The fork of a driverless pallet truck needs a tip that finds its way into a pallet and takes knocks. Measure forward from the end of the fork's side flanges, and down from the fork's top, which is 85 above the floor.

- Flanges: 150 over their outsides, 5 thick, 44 deep at their end. They are bent down from the top plate, with an outside radius of 12.5.
- The fork's 5 mm top plate runs on by 95. It is 125 wide for the first 22, as between the bends, and then narrows to 77 wide, with 7.5 corners. The nose encloses it, flush on top, and is welded to it and to the flanges.
- A sensor looks forward on the centre line, 15.5 down. Its 10 mm barrel ends at 88 and needs a free view.
- The tip may reach 100.
- The truck can push one tip against a pallet block with its full drive force, 2.3 kN.
- Indoor use. Two per truck, 400 a year.

A single strip of 5 mm S355 wraps the top plate, laser-cut and folded at two corners by 72° each. The inside radius of 7.5 matches the plate's corners. The sides narrow from the fork's 150 to 84 at the tip, so a fork that arrives a little off centre slides into the opening.

The fork's top edges are round. A strip with square ends would stand up to 9 above the round, where it could catch splinters or film as the forks draw out, so its top edge is ground down to the round over its last 38. Beside each end, the top plate leaves an open gap, 7 wide and 22 long, which is filled with weld over a copper bar. The weld is ground flush along with the strip, and the new edges are broken, before the fork is painted.

The strip is 44 deep where it meets the flanges and 31 at the front. That puts the tip's lower edge 54 above the floor and gives the underside a ramp.

The plate's end lies 0.1 mm behind the front wall and backs it. A 2.3 kN push centred on the wall acts 10.5 mm below the plate: 24 N·m on 77 × 5² / 6 = 320 mm³ is 75 MPa, which the wall bears easily.

A 12 mm hole at the sensor's height leaves 1 mm round its barrel's line of sight. The strip is small enough to tumble, which takes the sharp edges off a part that meets pallets and shins.

The model, in CadQuery:

```python
"""Fork nose, placed as in the truck: z = 0 is the floor, and the nose points toward -x, from the flanges' end at x = -1130 to the tip at -1230."""

import math
import cadquery as cq

FORK_W = 150
FORK_T = 5
FORK_R = 7.5
FORK_TOP = 85
FORK_L = 1150
NOSE_L = 100
NOSE_W = 84
NOSE_H = 31
NOSE_ROOT_H = 44
HEEL_X = -80

TIP_X = HEEL_X - FORK_L
NOSE_X = TIP_X + NOSE_L
NOSE_TAPER = math.atan2((FORK_W - NOSE_W) / 2, NOSE_L)


def nose_y(x, inset):
    return NOSE_W / 2 + (x - TIP_X) * math.tan(NOSE_TAPER) - inset / math.cos(NOSE_TAPER)


root, end = NOSE_X - 1, TIP_X + FORK_T / 2
root_y, end_y = nose_y(root, FORK_T / 2), nose_y(end, FORK_T / 2)
dx, dy = FORK_T / 2 * math.sin(NOSE_TAPER), FORK_T / 2 * math.cos(NOSE_TAPER)
inner_x = TIP_X + FORK_T
flank = [
    (TIP_X, nose_y(TIP_X, 0)),
    (root - dx, root_y + dy),
    (root + dx, root_y - dy),
    (inner_x, nose_y(inner_x, FORK_T)),
]

nose = (
    cq.Workplane("XY", origin=(0, 0, FORK_TOP - NOSE_H))
    .polyline(flank + [(x, -y) for x, y in reversed(flank)])
    .close()
    .extrude(NOSE_H + 1)  # 1 too high, and trimmed below
)
nose = nose.edges("|Z").filter(lambda e: abs(e.Center().x - inner_x) < 0.1).fillet(FORK_R)
nose = nose.edges("|Z").filter(lambda e: abs(e.Center().x - TIP_X) < 0.1).fillet(FORK_R + FORK_T)

# the cheeks deepen toward the fork
way = cq.Vector(end - root, end_y - root_y, 0)
cheek = (
    cq.Workplane(cq.Plane(origin=(root, root_y, FORK_TOP), xDir=way, normal=way.cross(cq.Vector(0, 0, 1))))
    .polyline([(0, -NOSE_H), (0, -NOSE_ROOT_H), (way.Length - 10, -NOSE_H)])
    .close()
    .extrude(FORK_T / 2, both=True)
)
nose = nose.union(cheek).union(cheek.mirror("XZ"))

# the fork's top and round edges run on over the strip, which is ground to them once it is welded
fork = (
    cq.Workplane("XY", origin=(NOSE_X - NOSE_L, 0, 0))
    .box(2 * NOSE_L, FORK_W, FORK_TOP, centered=(True, True, False))
    .edges("|X and >Z")
    .fillet(FORK_T + FORK_R)
)
nose = nose.intersect(fork)

# the tip sensor looks out here
sensor = cq.Workplane("YZ", origin=(TIP_X, 0, FORK_TOP - NOSE_H / 2)).circle(12 / 2).extrude(10)
result = nose.cut(sensor)
```
